Between the shin tube and the foot of a prosthetic leg sits a coupling that lets the fitter tilt the foot and turn it out. Heights count from the centre of the foot's dome.
- Below: a dome of 27 mm radius carrying an inverted four-sided pyramid. It is 17 mm across at its top, 36 mm up, with faces leaning 14° and corners turned to 21 mm across.
- Four M8 set screws, square to those faces, press on them 32 mm up. The foot must tilt 7° each way.
- Above: a tube, 30 mm outside and 26 mm inside, held at any angle, and freed with one hexagon key from the side.
- Load: 1,200 N acting 97 mm ahead of the tube's axis.
- Sweat, rain and road dirt reach it.
- 600 a year. The shop can quench and temper, but not age-harden.

The load tips the joint with 116 N m. A set screw 32 mm above the dome's centre must answer with 3.6 kN, through threads that are turned again at every fitting. That calls for steel: 420 stainless, quenched and tempered at 650 °C for toughness, and only then turned and milled, so that the heat can't warp the thin sleeve. Last it is polished and passivated.

The lower ring is 41 mm across with a 26 mm square opening, in which the pyramid can tilt 7°. That leaves 7.5 mm of wall for each M8 thread. Its mouth is a spherical seat of 27 mm radius, so the dome bears on a surface at every tilt.

Above, the tube enters a 30.05 mm bore for 23 mm and stops on a ledge. The sleeve's wall is about 2.5 mm, thin enough to close round the tube. A 1.5 mm slit runs through an ear at the back, and an M5 screw draws it shut.

The part in build123d (millimetres):

```python
"""Ankle adapter."""

import math
from build123d import *

LEFT, RIGHT = 1, -1
RISING = (Align.CENTER, Align.CENTER, Align.MIN)
CLEAR = {3.5: 3.9, 5: 5.5, 6: 6.6, 10: 11}
LEAD_IN = 0.4
TUBE_D = 30
CLAMP_BORE = TUBE_D + 0.05
CLAMP_SCREW = 5
CLAMP_SCREW_X = -19.5
EAR_HALF, EAR_R, EAR_FILLET, SPOT_FACE = 9, 5.5, 3.5, 9.5
SLIT, SLIT_SAW_D, SLIT_SAW_IN = 1.5, 50, 5
DOME_R = 27
PYRAMID_TOP = 36
PYRAMID_AF = 17
PYRAMID_LEAN = 14
RING_D, SEAT_D, RING_TOP = 41, 35, 38
RING_BORE, RING_BORE_R = 26, 6.5  # a square with round corners
RING_MOUTH = math.sqrt(DOME_R**2 - (SEAT_D / 2) ** 2)
SET_SCREW = 8
SET_SCREW_Z = 32
SET_SCREW_X = PYRAMID_AF / 2 - (PYRAMID_TOP - SET_SCREW_Z) * math.tan(math.radians(PYRAMID_LEAN))
SLEEVE_D, SLEEVE_EDGE, TUBE_STOP, STOP_BORE, ADAPTER_TOP = 35, 1.2, 41, 24, 64
ADAPTER_SCREW_Z, ADAPTER_EAR_H, ADAPTER_SAW_Z = 53, 11, 58


def polygon(points):
    return Face(Wire.make_polygon(points))


def turned(points):
    """The half section (radius, z) of a round piece."""
    return Plane.XZ * polygon(points)


def across(pivot, y, side=LEFT):
    """A place on a pivot's axis, y out from the middle, with Z pointing out to that side."""
    return Pos(pivot[0], side * y, pivot[1]) * Rot(-90 * side, 0, 0)


def clamp_cuts(z, saw_z):
    """The room of a tube clamp's slit, spot face, clearance hole and thread. The screw lies at height z; the saw's centre at saw_z."""
    screw = (CLAMP_SCREW_X, z)
    return [across((-TUBE_D / 2 - SLIT_SAW_D / 2 + SLIT_SAW_IN, saw_z), -SLIT / 2) * Solid.make_cylinder(SLIT_SAW_D / 2, SLIT),
            across(screw, EAR_HALF) * Solid.make_cylinder(SPOT_FACE / 2, TUBE_D),
            across(screw, 0) * Solid.make_cylinder(CLEAR[CLAMP_SCREW] / 2, TUBE_D),
            across(screw, 0, RIGHT) * Solid.make_cylinder(CLAMP_SCREW / 2, TUBE_D)]


def set_screw_places():
    """The tips of a receiver's four set screws, Z outward: front, left, back, right."""
    return [Rot(0, 0, 90 * k) * Pos(SET_SCREW_X, 0, SET_SCREW_Z) * Rot(0, 90 + PYRAMID_LEAN, 0) for k in range(4)]


def receiver_room():
    """The opening in which the pyramid tilts."""
    with BuildSketch() as room:
        RectangleRounded(RING_BORE, RING_BORE, RING_BORE_R)
    return room.sketch


def receiver_cuts(top):
    """The room for dome and pyramid, up to that height, and the threads of the four set screws."""
    with BuildPart() as room:
        with BuildSketch(Plane.XZ):
            with BuildLine():
                Polyline((0, DOME_R), (0, RING_MOUTH), (SEAT_D / 2, RING_MOUTH))
                RadiusArc((SEAT_D / 2, RING_MOUTH), (0, DOME_R), -DOME_R)
            make_face()
        revolve(axis=Axis.Z)
        extrude(Pos(0, 0, RING_MOUTH) * receiver_room(), top - RING_MOUTH)
    return [room.part, *(at * Solid.make_cylinder(SET_SCREW / 2, RING_D / 2) for at in set_screw_places())]


def clamp_plan(d):
    """A tube clamp from above: a ring of that diameter with its ear behind."""
    with BuildSketch() as plan:
        Circle(d / 2)
        Rectangle(EAR_R - CLAMP_SCREW_X, 2 * EAR_HALF, align=(Align.MAX, Align.CENTER))
        fillet([v for v in plan.vertices() if abs(abs(v.Y) - EAR_HALF) < 0.01 and v.X > CLAMP_SCREW_X], EAR_FILLET)
    return plan.sketch


def tube_seat(deep):
    r = CLAMP_BORE / 2
    return Solid.revolve(turned([(0, 0), (r + LEAD_IN, 0), (r, -LEAD_IN), (r, -deep), (0, -deep)]), 360, Axis.Z)


r, sleeve, ear_z = RING_D / 2, SLEEVE_D / 2, ADAPTER_SCREW_Z - ADAPTER_EAR_H / 2
with BuildPart() as adapter:
    revolve(turned([(0, RING_MOUTH), (r - 1, RING_MOUTH), (r, RING_MOUTH + 1), (r, RING_TOP), (sleeve, RING_TOP + 2 * (r - sleeve)),
                    (sleeve, ADAPTER_TOP - SLEEVE_EDGE), (sleeve - SLEEVE_EDGE, ADAPTER_TOP), (0, ADAPTER_TOP)]), Axis.Z)
    extrude(Pos(0, 0, ear_z) * clamp_plan(SLEEVE_D), ADAPTER_EAR_H)
    add(receiver_cuts(RING_TOP), mode=Mode.SUBTRACT)
    Cylinder(STOP_BORE / 2, ADAPTER_TOP, align=RISING, mode=Mode.SUBTRACT)
    add(Pos(0, 0, ADAPTER_TOP) * tube_seat(ADAPTER_TOP - TUBE_STOP), mode=Mode.SUBTRACT)
    add(clamp_cuts(ADAPTER_SCREW_Z, ADAPTER_SAW_Z), mode=Mode.SUBTRACT)

result = adapter.part
```
